- Holds the height drum of a mower's cutting deck in one of nine positions, and lets it click on when the owner turns the knob.
- Datum: the drum's vertical axis and the top of its flange. V-notches in that face, 1.2 deep with 30° flanks, pass under a point 47.5 mm in front of the axis, one every 20°.
- Mounting: two bosses for 2.9 mm screws, their tops 6.1 above the flange, at 39.1 and 49.1 to the side of that point, square to the radius.
- The deck presses with up to 12 N on ramps that rise 0.25 mm a degree, and tries to turn the drum with up to 0.17 N m.
- Damp air inside the housing, some grease.
- 20,000 a year.

To hold 0.17 N m at 47.5 mm takes 3.6 N along the notch. With 30° flanks a 6 N spring gives 6 × tan 30° = 3.5 N, and friction at flanks and ramps adds the margin.

A leaf stamped and bent from hard 301 strip does this in one piece, without a ball or housing. It is 8 wide and 0.6 thick, and flexes over about 36 mm from the screw to the nose, at roughly 1.7 N/mm. The root is formed 6° steeper than it sits, which sets the free nose 33 × tan 6° = 3.5 mm lower and gives the preload of 6 N. The stress is 6 × 36 / 0.48 = 450 MPa in a notch and under 600 on the crest, modest for this steel.

The nose is a bend of 3 mm outside radius. It rests on both flanks rather than on the notch's floor, so there is no play. Two holes 10 mm apart keep the leaf from turning.

CAD program (CadQuery, mm):

```python
"""Detent spring, drawn as it sits in a notch. The free part is formed with 14 degrees at the first bend, not the 8 drawn here.

The origin lies at the screwed end, midway across the leaf and level with the tops of the bosses, 6.1 above the drum's flange. +x runs toward the nose, which meets the notches at x = 54.1.
"""

import math
import cadquery as cq

CLEAR = {2.9: 3.2, 3.5: 3.9, 4.2: 4.6, 3: 3.4, 4: 4.5}
LEAF = dict(legs=(21, 28, 2.2, 4), bends=(-8, -37, 90), t=0.6, r=2.4, width=8)
LEAF_HOLES = (5, 15)


def strip(legs, bends, t, r, width):
    """A bent strip: it starts along +x with its underside at z = 0, and a positive angle folds it up."""
    way = lambda degrees: cq.Vector(math.cos(math.radians(degrees)), math.sin(math.radians(degrees)), 0)
    at, heading = cq.Vector(0, 0, 0), 0
    low, high = [at], [at + way(90) * t]
    for leg, angle in zip(legs, (*bends, 0)):
        at = at + way(heading) * leg
        low.append(at)
        high.append(at + way(heading + 90) * t)
        if angle:
            radius = r + t if angle > 0 else -r
            centre = at + way(heading + 90) * radius
            for side, reach in ((low, radius), (high, radius - t)):
                side.extend(centre - way(heading + 90 + angle * k / 2) * reach for k in (1, 2))
            heading += angle
            at = low[-1]

    # Out along the underside and back along the top; each bend is a middle point and an end point
    profile = cq.Workplane("XZ").moveTo(high[0].x, high[0].y)
    for side in (low, high[::-1]):
        points = [(p.x, p.y) for p in side]
        profile = profile.lineTo(*points[0]).lineTo(*points[1])
        for i in range(2, len(points), 3):
            profile = profile.threePointArc(points[i], points[i + 1]).lineTo(*points[i + 2])
    return profile.close().extrude(width / 2, both=True)


result = (
    strip(**LEAF)
    .copyWorkplane(cq.Workplane("XY", origin=(0, 0, LEAF["t"])))
    .pushPoints([(x, 0) for x in LEAF_HOLES])
    .hole(CLEAR[2.9], 1)
)
```
